- Indicator for the time scale of a timer relay, seen through a clear dial against a silver-grey plate. The setting must read to 2% of full scale.
- All heights are from the plate's face, which carries a 0.1 mm film.
- Scale: 60 divisions over 250 degrees; the short ticks run from 16.4 to 18 mm radius.
- Shaft: 6 mm, 4.5 mm across a flat that lies opposite the reading direction. The flat begins at a shoulder at 0.6 mm.
- Dial: its 9.2 mm hub sits in front, with its back at 1.6 mm.
- Plate collar: 6.6 mm inside, 8.4 mm outside, 0.4 mm high. When someone pushes the dial, the shaft gives way 0.2 mm; from there the push must pass through this part into the collar.
- It turns with shaft and dial, indoors at -10 to +55 C.
- Quantity: 100,000 a year.

Two jobs shape this part: it marks the setting, and it passes a push on the dial to the plate. A flat 1 mm moulding does both, filling the space between the shaft's shoulder and the dial's hub. Red ABS stands out on the grey plate.

The blade reaches 17.5 mm radius, so it overlaps each short tick by 1.1 mm. There one division is 17.5 x 250/60 x π/180 = 1.27 mm, so a 1 mm wide blade is narrower than a division. It runs 0.5 mm above the film, which keeps parallax small.

The ring is 9.2 mm across and covers the whole 8.4 mm collar, 0.2 mm below it. A push therefore squeezes the ring flat and doesn't bend the blade.

The bore is D-shaped, with 0.05 mm clearance at the flat. Left like that, the pointer could rock by at least 0.05 / 2.6 mm, or 1.1 degrees. Five crush ribs, each 0.12 mm into the shaft, take up this play.

The model, in CadQuery:

```python
"""Pointer."""

import cadquery as cq

PLAY = 0.1  # between bore and shaft, on the diameter
DIAL_Z = 1.6
HUB_R = 4.6
CRUSH, GRIP_R = 0.24, 0.3  # crush ribs on the shaft, on the diameter
POINTER_L, POINTER_W, POINTER_T = 17.5, 1, 1
SHAFT_D = 6
SHAFT_FLAT = 4.5


def d_section(play=0):
    """Section of the 6 mm D shaft, its flat opposite the pointer."""
    flat_x = SHAFT_D / 2 - SHAFT_FLAT - play / 2
    return (
        cq.Sketch()
        .circle((SHAFT_D + play) / 2)
        .push([(flat_x - SHAFT_D, 0)])
        .rect(2 * SHAFT_D, 2 * SHAFT_D, mode="s")
        .reset()
    )


def grip_ribs():
    """Section of the crush ribs in a bore for the shaft: three on the round and two on the flat."""
    flat_x = (SHAFT_D + CRUSH) / 2 - SHAFT_FLAT - GRIP_R
    return (
        cq.Sketch()
        .parray((SHAFT_D - CRUSH) / 2 + GRIP_R, -80, 160, 3)
        .circle(GRIP_R)
        .reset()
        .push([(flat_x, -1.8), (flat_x, 1.8)])
        .circle(GRIP_R)
        .reset()
    )


top = cq.Workplane("XY", origin=(0, 0, DIAL_Z))
bore = top.placeSketch(d_section(PLAY)).extrude(-POINTER_T)
ribs = top.placeSketch(grip_ribs()).extrude(-POINTER_T)
pointer = (
    top.circle(HUB_R)
    .extrude(-POINTER_T)
    .moveTo(POINTER_L / 2, 0)
    .slot2D(POINTER_L, POINTER_W)
    .extrude(-POINTER_T)
    .cut(bore)
    .union(ribs)
)

result = pointer
```
